Stray oil vapour rises from the top jet of a diffusion pump. This part must catch it before it reaches the vacuum chamber, and let it drip back.

- Datum: the highest point of the hot jet, a screw head on the axis.
- The jet's own cap below it is about 94 mm across at −4, and slopes at 30° from the axis to a lip of 64 mm radius at −33. It must not be touched, and its lip must be hidden from above and from the side.
- A cooled copper bar, 20 mm wide, lies across the top at +11, from 40 mm on one side of the axis to beyond this part's flat on the other. It carries the part and takes its heat.
- Up to 50 W of heat, to be spread evenly.
- The pump's bore is 400 mm; block as little of it as possible.
- High vacuum and silicone oil.
- 200 a year.

To condense oil, the whole surface has to stay near the bar's temperature, right down to the lip. That calls for copper, and for 3 mm of it, so heat can travel in from the edge. It is spun in one piece with a closed top, since any hole there would let vapour straight up.

The form follows the hot cap: a flat of 50 mm radius, then a slope at 30° from the axis to a lip of 80 mm inside radius. With the top face at +11 under the bar, the underside clears the screw head by 8 mm, and the slope stays about 8.5 mm from the hot one. The lip ends at −44, some 10 mm below the jet's lip, and hides it. At about 165 mm across, the cap takes up a sixth of the bore's area.

The flat gives the bar a long brazed seat. Once that is done, both are nickel-plated.

CAD program (OpenSCAD, mm):

```openscad
// Cold cap. z = 0 is the underside of its flat, 8 above the top of the jet's screw head.

$fn = 240;

SPUN_R = 6;
JET_ANGLE = 30;
COLD_T = 3;
COLD_FLAT = 50;
COLD_LIP = 80;

// Height of a cone that widens by so much.
function drop(width, angle = JET_ANGLE) = width / tan(angle);

function umbrella(hole, flat, lip) =
    [[hole / 2, 0], [flat, 0], [lip, -drop(lip - flat)]];

COLD = umbrella(0, COLD_FLAT, COLD_LIP);

// Points of an arc about c, from angle a to angle b.
function arc(c, r, a, b, steps = 20) =
    [for (i = [0 : steps])
        let (t = a + (b - a) * i / steps)
        c + r * [cos(t), sin(t)]];

module spun_section(corners, wall) {
    // Centre of the bend, below the flat
    bend = corners[1] - [SPUN_R * tan((90 - JET_ANGLE) / 2), SPUN_R];

    polygon(concat(
        [corners[0]],
        arc(bend, SPUN_R, 90, JET_ANGLE),
        [corners[2], corners[2] + wall * [cos(JET_ANGLE), sin(JET_ANGLE)]],
        arc(bend, SPUN_R + wall, JET_ANGLE, 90),
        [corners[0] + [0, wall]]
    ));
}

rotate_extrude()
    spun_section(COLD, COLD_T);
```
